- Holds the foot of a swivelling load boom on the back of a carrying harness. 1,000 a year.
- Datum: the boom's axis at the socket's underside, z up.
- Mounting face: a flat 10 mm laminate ear, 24 mm from the axis, 40 mm wide at z = 0, 43 mm at the top, and reaching up to z = 63. It has a 24 x 30 mm window behind the socket, from z = 16 to 46. Screws can come through the ear from the far side.
- Bush: 28 mm outside, 30 mm long, pressed in from above, with its lower end at z = 6.
- Boom foot: rests at z = 6. Below that, a 12 mm wide tongue carries teeth of a 36-tooth serration (module 0.6, tip diameter 23.5) from z = 3 to 6. They must lock the boom every 10 degrees. Below the teeth the tongue runs on to z = -5, just as wide but toothless, with its ends rounded to 20.5 mm diameter. Lifted 3.5 mm, the tongue turns 25 degrees each way and then meets a stop.
- A 35 mm cap below rises to z = 3 at full lift. A 24 x 30 mm ring spring on it bears on the socket at z = 3.
- Loads: 33 N m of bending, 21 N m of torque, 147 N of weight.
- Used outdoors, in rain and dust.

The socket must hold a bush stiffly and lock a toothed tongue, in one light piece. Milled 6061-T6 suits 1,000 a year without a casting tool, and black anodising protects it.

The barrel is 40 mm across, which leaves 6 mm round the bush and 5 mm at the side flutes. Toward the mounting face it is thinner: 4 mm at the pocket, and 1.9 mm at the ends of the lower screw holes. Its floor is 3 mm thick, from z = 3 to 6, so a 3.5 mm lift frees the teeth. The floor's opening is broached through: grooves with 0.12 mm of play for the teeth, and straight sides as stops for the tongue. A 35.6 mm recess below lets the cap rise.

Four M5 threads, in rows 44 mm apart, take the bending: 33/0.044 = 750 N, or about 375 N a screw. The torque pulls on them too, across the 24 mm between the columns: 21/0.024 = 875 N, or about 440 N a screw. With both at their full value the worst screw sees about 810 N, far below what an M5 holds. To set the rows 44 mm apart, an 8 mm wall stands above the barrel, to 62 mm. The upper threads run right through it. A 6 mm deep pocket in the mounting face takes out metal between the screws.

The part in CadQuery (millimetres):

```python
"""Socket."""

import math
import cadquery as cq

BARREL_D, BARREL_H, BARREL_RIM = 40, 36, 0.8
SOCKET_H, SOCKET_BACK, SOCKET_WALL, SOCKET_CORNER = 62, 24, 8, 6
FLUTE_R, FLUTE_AT = 6, (23, 10)
SOCKET_POCKET = (28, 32, 6, 9)  # in its base: width, height, depth, corner
SOCKET_SCREWS = [(x, z) for x in (-12, 12) for z in (9, 53)]
M5 = 5
M5_DRILL = 4.2
TAP_DEPTH, DRILL_DEPTH = 10, 11.5
BUSH_D = 28
BUSH_L = 30
RECESS_D, RECESS, LEDGE = 35.6, 3, BARREL_H - BUSH_L  # the barrel's floor lies between the cap's recess and the bush
SWIVEL = (-10, 40)
TEETH, MODULE, SHIFT, TOOTH_PLAY = 36, 0.6, 0.6, 0.12  # involute serration, 20 degrees: it locks the boom at every 10 degrees
TONGUE_T = 12  # the boom foot's toothed tongue stands in the barrel's floor
EDGE = 0.5  # lead-ins and broken edges
TIP_D = MODULE * (TEETH + 2 + 2 * SHIFT)
ROOT_D = TIP_D - 4.5 * MODULE
STOP_SWEEP = (SWIVEL[1] - SWIVEL[0]) / 2


def turned(*profile):
    """A revolve about z through (diameter, z) corners."""
    return (
        cq.Workplane("XZ")
        .polyline([(d / 2, z) for d, z in profile])
        .close()
        .revolve(360, (0, 0, 0), (0, 1, 0))
    )


UPRIGHT = (True, True, False)


def serration(play=0):
    """The boom foot's teeth, one of them on the x axis; with play, the grooves for them."""
    involute, pressure = lambda angle: math.tan(angle) - angle, math.radians(20)
    flank = []
    for r in (ROOT_D / 2 - 0.1, (ROOT_D + TIP_D) / 4, TIP_D / 2):
        half = (math.pi / 2 + 2 * SHIFT * math.tan(pressure)) / TEETH + involute(pressure) - involute(math.acos(MODULE * TEETH / 2 * math.cos(pressure) / r))
        flank.append((r * math.cos(half) + play, r * math.sin(half) + play))
    other = [(x, -y) for x, y in flank]
    tooth = (
        cq.Workplane("XY")
        .moveTo(*other[0])
        .threePointArc(other[1], other[2])
        .lineTo(*flank[2])
        .threePointArc(flank[1], flank[0])
        .close()
        .extrude(LEDGE)
        .val()
    )
    teeth = cq.Workplane("XY").circle(ROOT_D / 2 + play).extrude(LEDGE)
    for i in range(TEETH):
        teeth = teeth.union(cq.Workplane(obj=tooth.rotate((0, 0, 0), (0, 0, 1), i * 360 / TEETH)))
    return teeth


def index_opening():
    """All that the tongue sweeps: its teeth drop into the grooves, and at each end of the boom's travel its flats lie on the straight sides."""
    tongue = cq.Workplane("XY").box(TONGUE_T + 2 * TOOTH_PLAY, 2 * TIP_D, LEDGE, centered=UPRIGHT)
    return (
        tongue.rotate((0, 0, 0), (0, 0, 1), STOP_SWEEP)
        .union(tongue.rotate((0, 0, 0), (0, 0, 1), -STOP_SWEEP))
        .intersect(serration(TOOTH_PLAY).rotate((0, 0, 0), (0, 0, 1), STOP_SWEEP))
    )


def drill_point(d):
    return d / 2 / math.tan(math.radians(70))


def tapped_hole():
    """M5, along +z."""
    return turned((0, 0), (M5, 0), (M5, TAP_DEPTH), (M5_DRILL, TAP_DEPTH), (M5_DRILL, DRILL_DEPTH), (0, DRILL_DEPTH + drill_point(M5_DRILL)))


half, (wide, high, deep, corner) = BARREL_D / 2, SOCKET_POCKET

socket = (
    cq.Workplane("XY")
    .moveTo(-half, FLUTE_AT[1])
    .lineTo(-half, 0)
    .threePointArc((0, -half), (half, 0))
    .lineTo(half, FLUTE_AT[1])
    .close()
    .extrude(BARREL_H)
    .faces("|Z")
    .edges("not >Y")
    .chamfer(BARREL_RIM)
)
socket = socket.union(
    cq.Workplane("XY", origin=(0, FLUTE_AT[1], 0))
    .box(BARREL_D, SOCKET_BACK - FLUTE_AT[1], BARREL_H, centered=(True, False, False))
)
socket = socket.cut(
    cq.Workplane("XY")
    .pushPoints([FLUTE_AT, (-FLUTE_AT[0], FLUTE_AT[1])])
    .circle(FLUTE_R)
    .extrude(BARREL_H)
)
socket = socket.union(
    cq.Workplane("XY", origin=(0, SOCKET_BACK - SOCKET_WALL / 2, BARREL_H))
    .box(BARREL_D, SOCKET_WALL, SOCKET_H - BARREL_H, centered=UPRIGHT)
)
socket = socket.edges("|Y and >Z").fillet(SOCKET_CORNER)

socket = socket.cut(cq.Workplane("XY", origin=(0, 0, LEDGE)).circle(BUSH_D / 2).extrude(BUSH_L))
socket = socket.edges(cq.selectors.NearestToPointSelector((0, 0, BARREL_H))).chamfer(EDGE)
socket = socket.cut(cq.Workplane("XY").circle(RECESS_D / 2).extrude(RECESS))
socket = socket.cut(index_opening())

socket = socket.cut(
    cq.Workplane("XZ", origin=(0, SOCKET_BACK, SOCKET_H / 2))
    .rect(wide, high)
    .extrude(deep)
    .edges("|Y")
    .fillet(corner)
)
for x, z in SOCKET_SCREWS:
    socket = socket.cut(tapped_hole().rotate((0, 0, 0), (1, 0, 0), 90).translate((x, SOCKET_BACK, z)))

result = socket
```
